- Holds a breaker pole's arc-splitting plates, and lifts out of the pole for inspection.
- Datum: x from the pole's middle, y back, z up.
- Contents, loaded from above: a plate pack between two 3 mm cheeks, 88 mm over the cheeks, y 93.1 to 185.9, z 268 to 356.5. A filter of 89 x 94.6 x 1 mm lies on top.
- Pole: a shaft 110 mm wide, y 88 to 191. Above it is a recess 117 mm wide, from y 71 to the open rear at y 209, with its floor at z 349.4 in the middle, rising by 0.6° to z 350.0 at the sides. M5 nuts sit under the floor at x 0, y 79 and 198.
- A cover lies on top at z 358, with 3.4 mm holes at x ±50, y 82 and 139.
- From below, a runner 40 mm wide at y 181 to 184 reaches up to z 340, and a moving horn swings in.
- Arc heat and gas pressure from faults up to 100 kA.
- 10,500 a year.

The body is a box without a bottom, hung from a flange. It is pressed from BMC, a thermoset that insulates and doesn't soften beside the arc. At 10,500 a year one mould pays, and all walls have 0.6° of draft for it.

The room between pack and pole sets the walls. Across the pole there are 11 mm a side, which gives side walls of 9.7 mm. Front to back there are only about 5 mm at each end, so those walls are 3.3 mm.

At the foot a ledge 6 mm high turns in under the cheeks and carries the pack. The opening inside it is 82 mm wide, flush with the cheeks' inner faces, and clears the runner's back by 1.5 mm.

The 8 mm flange lies in the pole's recess. The recess's floor dips by 0.6 mm toward the middle, where the screws pull. Two bosses 0.55 mm high surround the M5 screw holes and fill that dip, so the screws don't bend the flange down over a gap. The flange's sides clear the floor by only about 0.02 mm, so the mouldings' scatter decides whether they touch as well. Four blind 2.3 mm holes take the cover's tapping screws.

CAD program (CadQuery, mm):

```python
"""Chute body."""

import cadquery as cq

DRAFT = 0.6
POLE_REAR = 209
ROOM_HALF = 55
CHUTE_Y, CHUTE_FOOT, CHUTE_SEAT, CHUTE_FLANGE, CHUTE_LEDGE = (88, 191), 262, 350, 358, 268
CHEEK_X = 41
CHEEK_T = 3
VENT_HALF = 58
VENT_FRONT = 72
VENT_SCREWS = [(x, y) for x in (-50, 50) for y in (82, 139)]
CHUTE_SCREW_Y = (79, 198)
CHUTE_BOSS = 0.55
CHUTE_SCREWS = [(0, y) for y in CHUTE_SCREW_Y]

front, rear = CHUTE_Y[0] + 0.8, CHUTE_Y[1] - 0.8
middle = (front + rear) / 2
room = CHEEK_X + CHEEK_T + 1.1

flange = (
    cq.Workplane("XY", origin=(0, (VENT_FRONT + POLE_REAR) / 2, CHUTE_FLANGE))
    .placeSketch(cq.Sketch().rect(2 * VENT_HALF, POLE_REAR - VENT_FRONT).vertices().fillet(2))
    .extrude(CHUTE_SEAT - CHUTE_FLANGE, taper=DRAFT)
    .faces("<Z")
    .edges()
    .fillet(1.5)
)

chute = (
    cq.Workplane("XY", origin=(0, middle, CHUTE_SEAT))
    .placeSketch(cq.Sketch().rect(2 * (ROOM_HALF - 0.3), rear - front).vertices().fillet(3))
    .extrude(CHUTE_FOOT - CHUTE_SEAT, taper=DRAFT)
)

upper_room = (
    cq.Workplane("XY", origin=(0, middle, CHUTE_FLANGE))
    .rect(2 * room, rear - front - 2 * 3.2)
    .extrude(CHUTE_LEDGE - CHUTE_FLANGE, taper=DRAFT)
)

lower_room = (
    cq.Workplane("XY", origin=(0, middle, CHUTE_LEDGE))
    .rect(2 * CHEEK_X, rear - front - 2 * 4.6)
    .extrude(CHUTE_FOOT - CHUTE_LEDGE, taper=DRAFT)
)

vent_holes = (
    cq.Workplane("XY", origin=(0, 0, CHUTE_FLANGE))
    .pushPoints(VENT_SCREWS)
    .circle(2.3 / 2)
    .extrude(CHUTE_SEAT + 1.5 - CHUTE_FLANGE)
)

bosses = (
    cq.Workplane("XY", origin=(0, 0, CHUTE_SEAT))
    .pushPoints(CHUTE_SCREWS)
    .circle(11 / 2)
    .extrude(-CHUTE_BOSS)
)

screw_holes = (
    cq.Workplane("XY", origin=(0, 0, CHUTE_FLANGE))
    .pushPoints(CHUTE_SCREWS)
    .circle(5.6 / 2)
    .extrude(CHUTE_SEAT - CHUTE_BOSS - CHUTE_FLANGE, taper=DRAFT)
)

result = (
    flange.union(chute)
    .cut(upper_room)
    .cut(lower_room)
    .cut(vent_holes)
    .union(bosses)
    .cut(screw_holes)
)
```
